Behind the button valves of a manipulator's control box is an opening, 150 mm wide and 220 mm high, between two 25 mm lips. Design its removable cover. The box is 200 mm wide, and end plates above and below stand 5 mm out past the lips. Each lip has an M5 nut at half height, 87 mm from the middle. The cover also carries the multi-tube connector, which has an M32 thread and 38 mm nut; its axis lies on the middle line, 90 mm above the lower end plate. A 20 mm conduit hangs from the connector. The cover comes off for service with the tubes still plugged in. Indoors, with dust; 150 a year.

It is a flat lid with light loads, so I laser-cut it from 2 mm DC01 and paint it. No fold is needed, because the lips back it along both sides.

At 196 mm wide it overlaps each lip by 23 mm and stays 2 mm inside the box's sides. At 208 mm high it leaves 6 mm to each end plate, enough to get a blade behind it, though some dust can enter there. The end plates stand 3 mm proud of its face and guard its edges. The corners have a 3 mm radius.

Two screws are enough, through 5.5 mm holes at ±87 mm. The connector's hole is 32.5 mm, 20 mm below the cover's middle, which puts it at the required 90 mm. Since the connector is fixed to the cover alone, both come away together.

CAD program (CadQuery, mm):

```python
"""Console cover."""

import cadquery as cq

CLEAR = {4: 4.5, 5: 5.5, 6: 6.6, 8: 9, 10: 11, 12: 13.5, 16: 17.5, 20: 21}
CONSOLE = (115, 200, 220)
CONSOLE_COVER_T = 2
CONSOLE_SCREWS = 174
CONNECTOR_Z = 90
CONNECTOR_HOLE = 32.5

cover = (
    cq.Workplane("XY")
    .rect(CONSOLE[1] - 4, CONSOLE[2] - 12)
    .extrude(CONSOLE_COVER_T)
    .edges("|Z")
    .fillet(3)
    .cut(
        cq.Workplane("XY")
        .pushPoints([(s * CONSOLE_SCREWS / 2, 0) for s in (-1, 1)])
        .circle(CLEAR[5] / 2)
        .extrude(CONSOLE_COVER_T)
    )
    .cut(
        cq.Workplane("XY")
        .center(0, CONNECTOR_Z - CONSOLE[2] / 2)
        .circle(CONNECTOR_HOLE / 2)
        .extrude(CONSOLE_COVER_T)
    )
)

result = cover
```
